- Lets compressed air out of a cylinder and not back in. Each compressor has three alike, two on the first stage and one on the second: 9,000 a year.
- Datum: the middle of a 12 mm port in a ground steel plate; the reed lies on top.
- Two M4 screws, 37 mm from the port's middle and 4.5 mm to either side of the centre line, clamp it under a steel stop.
- The stop lies flat up to 29 mm from the port's middle, then rises at 5 degrees over the reed.
- It opens 920 times a minute.
- Shut, it holds back up to 13 bar.
- The air may reach 250 °C and carries oil.

Heat and constant bending call for stainless spring strip, 301, blanked and then tumbled to round the edges where cracks would start.

The reed is a plain strip 18 mm wide with a round end about the port's middle, so it overlaps the 12 mm port by 3 mm all round. It has no notch or neck to gather stress.

Thickness is a balance. At 0.38 mm, 13 bar over the port gives about 1.24 x 1.3 x (6 / 0.38)² = 402 MPa when shut. Open against the stop, the tip rises 38 x tan 5° = 3.3 mm, which, with the air pushing at the port 29 mm from the stop's bend, bends the root to about 300 MPa. Thicker strip would lower the first figure and raise the second.

The heel runs 5 mm past the screws. Its two 4.3 mm holes keep the reed from turning off its port.

The part in CadQuery (millimetres):

```python
"""Outlet reed. The port's middle is at x = -14, y = 0, and the plate's top at z = 0."""

import cadquery as cq

REED_T = 0.38
OUTLET_X = -14
OUTLET_W = 18
REED_SCREW_X = -51
REED_SCREW_Y = 4.5
REED_HEEL = -56


result = (
    cq.Workplane("XY")
    .moveTo(REED_HEEL, -OUTLET_W / 2)
    .lineTo(OUTLET_X, -OUTLET_W / 2)
    .threePointArc((OUTLET_X + OUTLET_W / 2, 0), (OUTLET_X, OUTLET_W / 2))
    .lineTo(REED_HEEL, OUTLET_W / 2)
    .close()
    .extrude(REED_T)
    .edges("|Z and <X")
    .fillet(2)
    .faces(">Z")
    .workplane(origin=(0, 0, 0))
    .pushPoints([(REED_SCREW_X, -REED_SCREW_Y), (REED_SCREW_X, REED_SCREW_Y)])
    .hole(2 * 2.15)
)
```
